- Slides on a nozzle's barrel to change the water from jet to fog.
- Datum: the barrel's front lip and the nozzle's axis, at the middle setting. Travel: 15 mm back, 8 mm forward.
- Barrel: 84 mm across; its last 1.5 mm is chamfered.
- A fixed stop stands 131 mm behind the lip and must meet this part at full rearward travel.
- A rubber bumper of 95 mm bore is bonded on, from 87 mm behind the lip to 23 mm ahead of it.
- Drive lug on top: M4 screws 29 and 42 mm behind the lip, 28 degrees to each side.
- An M8 dog screw, 66 mm behind the lip and 25 degrees from the top, runs in a slot of the barrel.
- The drive pushes with up to 600 N, 103 mm off the axis.
- Gritty water; no leak to the rear. 40 a year.

The off-centre push is the main problem: 600 N × 0.103 m = 62 N m tries to cock the sleeve on the barrel. I set two PTFE guide strips 97 mm apart, so each carries about 640 N, or 1.2 N/mm² on its projected area.

The sleeve is turned from 6061. Its bore is 84.6 mm, so the strips hold it 0.3 mm clear of the barrel. All four grooves are cut in the same chucking as the bore and stay concentric.

Two 3 mm O-rings lie just inside the strips, which keep grit away from them. The screw holes for lug and key all fall between the O-rings and need no seal of their own. At full forward travel the front strip still lies on the barrel's full diameter.

The outside is 95 mm, to suit the bumper. That makes the wall 5.2 mm, four turns of M8 thread. The length of 139 mm runs from 15 mm ahead of the stop, which is the rearward travel, to the front end of the bumper's bond.

The model, in CadQuery:

```python
"""Pattern sleeve. z runs forward along the nozzle's axis, with the barrel's front lip at z = 266; y points to the top."""

import math
import cadquery as cq

BARREL_R = 42
SLEEVE_R, SLEEVE_Z0, SLEEVE_Z1 = 47.5, 150, 289
SLEEVE_SEALS, SLEEVE_GUIDES, GUIDE_STRIP = (163, 245), (155.5, 252.5), (1.5, 6.3)
KEY_ANGLE = 115
KEY_Z = 200
LUG_HOLES = [(90 + a, z) for a in (-28, 28) for z in (224, 237)]


def polar(r, angle):
    return r * math.cos(math.radians(angle)), r * math.sin(math.radians(angle))


def radial(r, angle, z):
    """A workplane on the sleeve's outside: its normal points out of the metal."""
    return cq.Workplane(cq.Plane(origin=(*polar(r, angle), z), xDir=(0, 0, 1), normal=(*polar(1, angle), 0)))


def drill(place, d, depth, above=1):
    return place.workplane(offset=above).circle(d / 2).extrude(-(depth + above))


SLEEVE_BORE_R = BARREL_R + 0.3
SLEEVE_GROOVES = sorted([(z, 44.45, 1.9) for z in SLEEVE_SEALS] + [(z, BARREL_R + GUIDE_STRIP[0] + 0.03, GUIDE_STRIP[1] / 2 + 0.1) for z in SLEEVE_GUIDES], reverse=True)
SLEEVE = [(SLEEVE_BORE_R, SLEEVE_Z0 + 0.8), (SLEEVE_BORE_R + 0.8, SLEEVE_Z0),
          (SLEEVE_R - 1, SLEEVE_Z0), (SLEEVE_R, SLEEVE_Z0 + 1),
          (SLEEVE_R, SLEEVE_Z1), (SLEEVE_R - 0.8, SLEEVE_Z1), (SLEEVE_BORE_R, SLEEVE_Z1 - 3.5),
          *[p for z, r, half in SLEEVE_GROOVES for p in ((SLEEVE_BORE_R, z + half), (r, z + half), (r, z - half), (SLEEVE_BORE_R, z - half))]]

sleeve = cq.Workplane("XZ").polyline(SLEEVE).close().revolve(360, (0, 0, 0), (0, 1, 0))
for a, z in LUG_HOLES:
    sleeve = sleeve.cut(drill(radial(SLEEVE_R, a, z), 4, 7))
sleeve = sleeve.cut(drill(radial(SLEEVE_R, KEY_ANGLE, KEY_Z), 8, 7))

result = sleeve
```
